A 16 kg battery pack slides into a warehouse robot from the left and must find its plug blind. Design the tray that guides and carries it.

Datum: x from the pack's middle, y from the robot's centre line (left negative), z from the top of the ribs that carry the tray.

- Ribs: y = ±208 to ±216, and one along the tray at x = 56 to 64.
- Pack: 126 mm wide, from y = -303 to 250.
- Plug: centred at z = 41, on four rubber mounts at x = ±28, 11 above and below that centre. The mounts end at y = 294 with M4 threads.
- Doors: the tray must stay within y = ±300.
- Posts at the mouth: 138 mm apart, from y = -288 outward.

Packs are changed daily by one person who can't see inside. 500 a year.

The pack needs a smooth floor, side guides and a firm wall for the plug. One bent sheet gives all three, laser-cut from 3 mm S235 and welded to the ribs.

The channel is 128 mm wide inside, so the pack has 1 mm each side. Its lips are 22 mm high, enough to steer the pack.

The mouth does the finding. The floor runs on between the posts and bends down by 20°, so the pack's front edge rides up and doesn't catch. The lips flare by 15° and open the mouth to about 139 mm. They end 5 mm short of the posts, and the ramp ends just inside the door.

At the far end an 84 mm wide tab turns up 64 mm, its inner face at y = 294, where the plug's mounts end. Four 4.5 mm holes take their screws. The lips stop at y = 250, so the tab bends up clear of them.

CAD program (build123d, mm):

```python
"""Battery tray."""

import math
from build123d import *

FRONT, REAR, LEFT, RIGHT = -1, 1, -1, 1
ENDS, SIDES = (FRONT, REAR), (LEFT, RIGHT)
RIB_Z = 63
BATTERY_X = (153, 279)
BATTERY_Y = (-303, 250)
TRAY_T, TRAY_Y, TRAY_LIP, TRAY_END_H, TRAY_TAB = 3, (-258, 297), 22, 64, 84
TRAY_RAMP, TRAY_FLARE, TRAY_FLARE_H = (26, 20, 14), (4, 15, 20), 12  # lead-ins at the tray's mouth: straight, angle, leg
PLUG_Z = 104
PLUG_MOUNT_AT = (28, 11)
CLEAR = {3: 3.4, 4: 4.5, 5: 5.5, 6: 6.6, 8: 9}


def polar(r, degrees):
    return r * math.cos(math.radians(degrees)), r * math.sin(math.radians(degrees))


def both(points):
    """The points and their mirror images on the other side."""
    return [(x, side * y) for x, y in points for side in SIDES]


def four(x, y):
    return both([(-x, y), (x, y)])


def outline(points):
    """A polygon whose corners (x, y, radius) are rounded."""
    with BuildSketch(mode=Mode.PRIVATE) as sketch:
        Polygon(*[p[:2] for p in points], align=None)
        for x, y, r in points:
            if r:
                fillet(sketch.vertices().sort_by_distance((x, y, 0))[0], r)
    face = sketch.sketch.face()
    return face if face.normal_at().Z > 0 else -face


def turned(points):
    """A solid of revolution about z, from its half section (radius, z)."""
    with BuildPart(mode=Mode.PRIVATE) as body:
        with BuildSketch(Plane.XZ):
            Polygon(*points, align=None)
        revolve(axis=Axis.Z)
    return body.part


def bore(point, axis, d, depth):
    """A drilled hole from a point into the work: full diameter to its depth, then the drill's point."""
    tip = d / 2 * math.tan(math.radians(20))
    return Plane(point, z_dir=axis) * turned([(0, 0), (d / 2, 0), (d / 2, depth), (0, depth + tip)])


def around(at, points):
    return [(at[0] + x, at[1] + y) for x, y in points]


def angle_section(foot, leg, t):
    """A bent angle: heel at the origin, the foot toward -x, the leg up; inside radius t."""
    return outline([(0, 0, 2 * t), (0, leg, 0), (-t, leg, 0), (-t, t, t), (-foot, t, 0), (-foot, 0, 0)])


def lead_in_section(straight, angle, leg, t):
    """A strip between y = 0 and t that runs along x, then bends toward -y; inside radius t."""
    knee = t * math.tan(math.radians(angle) / 2)
    inner = around((straight + knee, 0), [polar(knee + leg, -angle)])[0]
    outer = around(inner, [polar(t, 90 - angle)])[0]
    return outline([(0, 0, 0), (straight + knee, 0, t), (*inner, 0), (*outer, 0), (straight + 2 * knee, t, 2 * t), (0, t, 0)])


TRAY_W, PLUG_MOUNTS = BATTERY_X[1] - BATTERY_X[0] + 2 + 2 * TRAY_T, four(*PLUG_MOUNT_AT)

t, half, (y0, y1) = TRAY_T, TRAY_W / 2, TRAY_Y
with BuildPart() as tray:
    with BuildSketch(Plane.XZ.offset(-y0)):
        add(outline([(-half, 0, 2 * t), (half, 0, 2 * t), (half, TRAY_LIP, 0), (half - t, TRAY_LIP, 0), (half - t, t, t), (t - half, t, t), (t - half, TRAY_LIP, 0), (-half, TRAY_LIP, 0)]))
    extrude(amount=y0 - BATTERY_Y[1])
    with BuildSketch(Plane((0, y0, 0), x_dir=(0, -1, 0), z_dir=(-1, 0, 0))):
        add(lead_in_section(*TRAY_RAMP, t))
    extrude(amount=half - 2 * t, both=True)
    with BuildSketch(*[Plane((s * half, y0, TRAY_LIP - TRAY_FLARE_H / 2), x_dir=(0, -1, 0), z_dir=(0, 0, -s)) for s in ENDS]):
        add(lead_in_section(*TRAY_FLARE, t))
    extrude(amount=TRAY_FLARE_H / 2, both=True)
    with BuildSketch(Plane.YZ):
        with Locations((y1, 0)):
            add(angle_section(y1 - BATTERY_Y[1], TRAY_END_H, t))  # carries the plug
    extrude(amount=TRAY_TAB / 2, both=True)
    add([bore((x, y1, PLUG_Z - RIB_Z + z), (0, -1, 0), CLEAR[4], t) for x, z in PLUG_MOUNTS], mode=Mode.SUBTRACT)

result = tray.part
```
